This is the rear half of a toy robot's left shoulder, which turns on the torso about a crosswise axis; it meets the front half on that axis, and takes that half's two 4.8 mm screw bosses at x = 44.5 and 48 mm from the robot's middle, 17.5 mm below and 15.6 mm above the axis; each reaches 1 mm into this half and takes a 2.3 × 8 mm tapping screw with a 4.4 mm head. The torso's wall, x = 35.8 to 37.4, has a 14.2 mm hole, inside which a friction ring of 14 mm bore and 2 mm cord needs a 1.6 mm gap, and a fixed stop fills 89 to 110° from straight down toward the back, with its twin opposite; the arm must drop 20° and rise 70°. From x = 52 on the axis a 15.4 mm arm tube runs down and 38° outward, with a 3 mm flange, 19 by 18 mm with stepped outer corners, that starts 3 mm above that point, four lamp leads pass from torso to arm, and a child may push with 40 N at the hand, 57 mm from the axis; we need 100,000 a year.

Pivot, stop and arm seat all sit in one ABS shell of 1.6 mm wall, so the joint needs no separate axle. Half of a 14 mm peg grows from the shell, with an 8.4 mm bore for the leads. Its 18.6 mm flange ends at x = 34.2, which leaves the ring its 1.6 mm and squeezes it by a fifth.

A lug on the flange spans 0 to 69° from straight down. It meets the torso's stop after 20° one way and the twin after 70° the other. At 40 N × 57 mm = 2.3 N m, shared with the front half's lug at a radius of about 11 mm, it bears some 105 N.

The arm's flange drops into a slot with 0.05 mm of clearance, whose mouth is funnelled. A stepped seat takes the flange's outer corner, and a saddle carries the tube, propped by a rib with filleted edges. The screw tubes have wells, so the heads are sunk from behind.

CAD program (CadQuery, mm):

```python
"""Left shoulder back."""

import math
import cadquery as cq

WALL = 1.6
RIB = 1.3
DRAFT = 1.5
CORE_DRAFT = 0.7  # ribs, bosses and bores
CLEAR_D, BOSS_D = 2.5, 4.8
WELL_D, TUBE_D = 5.2, 7.6
REGISTER, WELL_FLOOR = 1, 1.6
CHEST_X = 37.4
LEAD_IN = 0.5  # widens the slot's mouth, where the halves close over the upper arm's flange
# z, x0, x1, front, back
SHOULDER = [
    (-24.3, 41, 48, 3, 3), (-22.8, 38, 51, 7, 7), (-18, 35.5, 54, 11.8, 12), (-8, 34.5, 58, 15.6, 15.5), (2, 34.5, 60, 16.4, 16.3),
    (10, 35, 60.2, 14.6, 15), (16, 36.5, 58, 10.8, 11.5), (19, 40, 55, 6.5, 7), (20.2, 44, 52, 2.5, 2.5)]
SHOULDER_FULLNESS = 2.8
SHOULDER_OUTLINE = [(CHEST_X + 0.03, -30), (70, -30), (70, 30), (CHEST_X + 0.03, 30)]
SHOULDER_CREST = [(42.8, 14.8), (54, 14.8), (53.6, 25), (43.2, 25)]
SHOULDER_PAD = [(39.6, -27), (50.6, -27), (48.2, -14), (42.8, -14)]
ARM_RIM = (2.4, 0.8)  # width and height of the arch round the upper arm
SHOULDER_SCREWS = [(44.5, -17.5), (48, 15.6)]
PEG_D, PEG_BORE, PEG_FLANGE_D, PEG_X = 14, 8.4, 18.6, (31.8, 34.2)
LUG_R, LUG_ANGLE = (12.6, 11.4), 69  # each half of the flange has a stop lug, and both meet a wedge in the torso at either end
ARM_ROOT_X = 52
ARM_SPREAD = 38
ARM_D, ARM_END_D = 15.4, 12.6
ARM_NECK_AT = (22.4, 26.2)
ARM_TAPER_AT = 8
ARM_PLATE, ARM_PLATE_AT = (9.4, 9), (-6, -3)  # half sizes and faces of the flange that a slot in the shoulder holds
ARM_STEP = (6.8, 5.4)  # the flange's outer corners are stepped here, and each bears on a seat in its half of the shoulder
ARM_PROP_X = 8.6  # a rib beside the tube props the back half's saddle against the arch


def tan(degrees):
    return math.tan(math.radians(degrees))


def polar(r, degrees):
    return r * math.cos(math.radians(degrees)), r * math.sin(math.radians(degrees))


# Along z from the shoulder to the elbow; y stays y.
down, out = polar(1, ARM_SPREAD)
ARM_PLANE = cq.Plane(origin=(ARM_ROOT_X, 0, 0), xDir=(-down, 0, -out), normal=(out, 0, -down))


def on_arm(tool):
    """A tool drawn at the origin, moved to the upper arm."""
    return cq.Workplane(obj=tool.val().moved(ARM_PLANE.location))


def oblong(u0, u1, v0, v1):
    return [(u0, v0), (u1, v0), (u1, v1), (u0, v1)]


def offset_corners(points, grow):
    """The corners of an anticlockwise outline, set outward by grow."""
    corners = [cq.Vector(*p) for p in points]
    ways = [(b - a).normalized() for a, b in zip(corners, corners[1:] + corners[:1])]
    return [p + cq.Vector(a.y + b.y, -a.x - b.x) * (grow / (1 + a.dot(b)))
            for p, a, b in zip(corners, ways[-1:] + ways[:-1], ways)]


def prism(points, a, b, draft=DRAFT, grow=0, at=None):
    """An outline (x, z) drawn along y from a to b. It narrows toward b by its draft, and has its true size at a, or at "at"."""
    at = a if at is None else at
    near, far = [[cq.Vector(p.x, w, p.y) for p in offset_corners(points, grow - tan(draft) * (w - at))] for w in (a, b)]
    sides = [[near[k - 1], near[k], far[k], far[k - 1]] for k in range(len(points))]
    faces = [cq.Face.makeFromWires(cq.Wire.makePolygon(ring, close=True)) for ring in [near, far, *sides]]
    return cq.Workplane(obj=cq.Solid.makeSolid(cq.Shell.makeShell(faces)))


def post(start, way, d, length, draft=0):
    """A round post, d across at its start, which narrows by its draft."""
    start, way = cq.Vector(*start), cq.Vector(*way)
    if draft:
        return cq.Workplane(obj=cq.Solid.makeCone(d / 2, d / 2 - length * tan(draft), length, start, way))
    return cq.Workplane(obj=cq.Solid.makeCylinder(d / 2, length, start, way))


def running(steps):
    """Running totals, from 0."""
    marks = [0]
    for step in steps:
        marks.append(marks[-1] + step)
    return marks


def passed(marks, s):
    """How many of the rising marks lie at or before s."""
    return sum(mark <= s for mark in marks)


def even(rows, count):
    """Rows at even steps, on curves that pass through the given ones and never overshoot them; each comes with its slopes."""
    steps = [math.hypot(b[0] - a[0], max(abs(q - p) for p, q in zip(a[1:], b[1:]))) for a, b in zip(rows, rows[1:])]
    rates = [[(q - p) / h for p, q in zip(a, b)] for a, b, h in zip(rows, rows[1:], steps)]
    slopes = [rates[0], *([2 * p * q / (p + q) if p * q > 0 else 0 for p, q in zip(a, b)] for a, b in zip(rates, rates[1:])), rates[-1]]
    marks, out = running(steps), []
    for i in range(count):
        s = i * marks[-1] / (count - 1)
        k = min(passed(marks, s), len(steps)) - 1
        t, h = (s - marks[k]) / steps[k], steps[k]
        out.append([(1 + 2 * t) * (1 - t) ** 2 * a + t * (1 - t) ** 2 * h * p + t * t * (3 - 2 * t) * b + t * t * (t - 1) * h * q
                    for a, b, p, q in zip(rows[k], rows[k + 1], slopes[k], slopes[k + 1])])
    near = [(out[max(k - 1, 0)], out[min(k + 1, count - 1)]) for k in range(count)]
    return [(row, [(q - p) / (b[0] - a[0]) for p, q in zip(a[1:], b[1:])]) for row, (a, b) in zip(out, near)]


def grown(rows, grow, count):
    """Even rows of (z, and sizes outward from the middle), moved outward square to their surface."""
    out = []
    for (z, *sizes), slopes in even(rows, count):
        mean = sum(slopes) / len(slopes)
        rise = -grow * mean / math.hypot(1, mean)
        out.append((z + rise, [size + s * rise + grow * math.hypot(1, s) for size, s in zip(sizes, slopes)], max(map(abs, slopes))))
    return out


def arch(half, high, fullness, lean, count):
    """Points at even steps over half a superellipse, whose flanks lean in."""
    turns = [k * math.pi / 200 for k in range(201)]
    rises = [abs(math.sin(t)) ** (2 / fullness) if 0 < k < 200 else 0 for k, t in enumerate(turns)]
    fine = [complex((half - lean * r) * math.copysign(abs(math.cos(t)) ** (2 / fullness), math.cos(t)), high * r) for t, r in zip(turns, rises)]
    run = running(abs(b - a) for a, b in zip(fine, fine[1:]))
    points = [fine[0]]
    for k in range(1, count):
        s = run[-1] * k / count
        i = passed(run, s) - 1
        points.append(fine[i] + (fine[i + 1] - fine[i]) * (s - run[i]) / (run[i + 1] - run[i]))
    return [*points, fine[-1]], run[-1] / count


def shoulder_form(grow=0, count=13, past=1.2):
    """The back half of the smooth upright body, grown or shrunk all round. It reaches a little past its parting."""
    wires = []
    for z, (u0, u1, _, depth), steep in grown([(z, -x0, x1, front, back) for z, x0, x1, front, back in SHOULDER], grow, count):
        half, high = (u0 + u1) / 2, depth + past
        lean = min(tan(1.2) * min(math.hypot(1, steep), 4) * high, half / 2)
        points, step = arch(half, high, SHOULDER_FULLNESS, lean, 10)
        points = [cq.Vector((u1 - u0) / 2 + p.real, p.imag - past, z) for p in points]
        ways = [cq.Vector(-lean, way * high, 0).normalized() * step for way in (1, -1)]
        wires.append(cq.Wire.assembleEdges([
            cq.Edge.makeSpline(points, tangents=ways, parameters=list(range(11)), scale=False),
            cq.Edge.makeLine(points[-1], points[0])]))
    return cq.Workplane(obj=cq.Solid.makeLoft(wires))


def depth_at(u, z):
    """How far the shoulder's surface lies from its parting."""
    k = min(max(passed([row[0] for row in SHOULDER], z), 1), len(SHOULDER) - 1)
    low, high = SHOULDER[k - 1], SHOULDER[k]
    t = min(max((z - low[0]) / (high[0] - low[0]), 0), 1)
    u0, u1, _, depth = (a + (b - a) * t for a, b in zip(low[1:], high[1:]))
    return depth * max(1 - abs((2 * u - u0 - u1) / (u1 - u0)) ** SHOULDER_FULLNESS, 0) ** (1 / SHOULDER_FULLNESS)


def bevelled(points, high, slope):
    """The stamp of an armour plate whose edges are bevelled where they leave the surface."""
    depths = [max(depth_at(*p), 2.5) for p in points]
    below, above, far = 1, high + 1, max(depths) + high + 5
    rings = [([-0.6] * len(points), slope * below + 0.35), ([d - below for d in depths], slope * below),
             ([d + above for d in depths], -slope * above), ([far] * len(points), -slope * above - 0.3)]
    wires = [cq.Wire.makePolygon([cq.Vector(p.x, w, p.y) for p, w in zip(offset_corners(points, grow), levels)], close=True)
             for levels, grow in rings]
    return cq.Workplane(obj=cq.Solid.makeLoft(wires, True))


def well(x, z, far):
    """What a screw's tube lacks: the seat for the boss, the screw's hole and the well for its head."""
    seat, floor = REGISTER, REGISTER + WELL_FLOOR
    mouth = WELL_D / 2 + (far - floor) * tan(CORE_DRAFT)
    return (
        cq.Workplane("YZ", origin=(x, 0, z))
        .polyline([(-1, 0), (-1, BOSS_D / 2 + 0.2), (seat, BOSS_D / 2 + 0.08), (seat, CLEAR_D / 2), (floor, CLEAR_D / 2),
                   (floor, WELL_D / 2), (far, mouth), (far, 0)])
        .close()
        .revolve(360, (0, 0, 0), (1, 0, 0))
    )


def upper_arm_tube(grow=0):
    start = ARM_PLATE_AT[1] - 0.5
    return (
        cq.Workplane("YZ")
        .polyline([(0, start), (ARM_D / 2 + grow, start), (ARM_D / 2 + grow, ARM_TAPER_AT),
                   (ARM_END_D / 2 + grow, ARM_NECK_AT[0] - 0.3), (0, ARM_NECK_AT[0] + 0.3)])
        .close()
        .revolve(360, (0, 0, 0), (0, 1, 0))
    )


def arm_plate(outer, deep, grow=0):
    step = prism(oblong(-20, -ARM_STEP[0] - grow, -20, 20), ARM_STEP[1] + grow, 25, -CORE_DRAFT)
    return prism(oblong(-outer, ARM_PLATE[0], *ARM_PLATE_AT), 0, deep, CORE_DRAFT, grow).cut(step)


def arm_socket():
    """A slot for the upper arm's flange, with a seat for its step, a saddle for its tube and a way for the leads."""
    outer, (start, end) = 15, ARM_PLATE_AT
    slot = oblong(-outer, ARM_PLATE[0], start, end)
    return on_arm(
        prism(slot, 0, 20, -CORE_DRAFT, WALL)
        .cut(arm_plate(outer, 20, 0.05))
        .cut(prism(slot, 0, 1.4, 20, LEAD_IN))
        .cut(upper_arm_tube(0.05))
        .cut(post((0, 0, start - 3), (0, 0, 1), ARM_D - 2 * WALL - 2, end - start + 3))
    )


def shoulder_inside(depth):
    return shoulder_form(-depth).intersect(prism(SHOULDER_OUTLINE, -2, 25, grow=-depth, at=0))


def on_prop(point):
    """Whether a point lies on either side of the rib that props the saddle."""
    p = ARM_PLANE.toLocalCoords(point)
    return abs(abs(p.x - ARM_PROP_X - RIB / 2) - RIB / 2 - tan(CORE_DRAFT) * p.y) < 0.01


def prop_edge(edge):
    return edge.Center().y > 1 and all(on_prop(p) for p in (edge.startPoint(), edge.Center(), edge.endPoint()))


arm_arch = on_arm(post((0, 0, -3), (0, 0, 1), ARM_D + 2 * ARM_RIM[0], ARM_NECK_AT[0] + 3))
shell = (
    shoulder_form()
    .union(shoulder_form(1.6).intersect(bevelled(SHOULDER_CREST, 1.6, 0.4)))
    .union(shoulder_form(0.9).intersect(prism(SHOULDER_PAD, -0.6, 20, draft=6, at=11)))
    .union(shoulder_form(ARM_RIM[1]).intersect(arm_arch))
    .intersect(prism(SHOULDER_OUTLINE, 0, 25))
)

# The peg with its flange and stop lug
lug_y, lug_z = polar(25, LUG_ANGLE)[::-1]
lug = (
    cq.Workplane("YZ", origin=(31, 0, 0))
    .polyline([(0, 0), (0, -25), (lug_y, -lug_z)])
    .close()
    .extrude(8)
    .intersect(
        cq.Workplane("XZ")
        .polyline([(PEG_X[0], 0), (PEG_X[0], LUG_R[0]), (PEG_X[1], LUG_R[1]), (PEG_X[1], 0)])
        .close()
        .revolve(360, (0, 0, 0), (1, 0, 0))
    )
)
flange = post((30, 0, 0), (1, 0, 0), PEG_FLANGE_D, 10).union(lug)
peg_start = sum(PEG_X) / 2
peg = post((peg_start, 0, 0), (1, 0, 0), PEG_D, CHEST_X + 1 - peg_start)
shell = (
    shell
    .union(peg.intersect(cq.Workplane("XY").box(200, 100, 200, centered=(True, False, True))))
    .union(flange.intersect(prism(oblong(*PEG_X, -14, 14), 0, 13, 1)))
    .cut(shoulder_inside(WALL))
    .cut(on_arm(upper_arm_tube(0.05)))
    .cut(post((PEG_X[0] - 1, 0, 0), (1, 0, 0), PEG_BORE, CHEST_X + 3 - PEG_X[0] + 1))
)

inside = shoulder_form(-WALL / 2)
for x, z in SHOULDER_SCREWS:
    shell = shell.union(post((x, 0, z), (0, 1, 0), TUBE_D, 20, -CORE_DRAFT).intersect(inside))
shell = shell.union(arm_socket().intersect(shoulder_inside(WALL / 2)))

prop = on_arm(prism(oblong(ARM_PROP_X, ARM_PROP_X + RIB, ARM_PLATE_AT[1] + 1, 20), 0, 20, -CORE_DRAFT))
shell = shell.union(prop.intersect(inside)).edges().filter(prop_edge).fillet(WALL / 2)

for x, z in SHOULDER_SCREWS:
    shell = shell.cut(well(x, z, 20))

result = shell
```
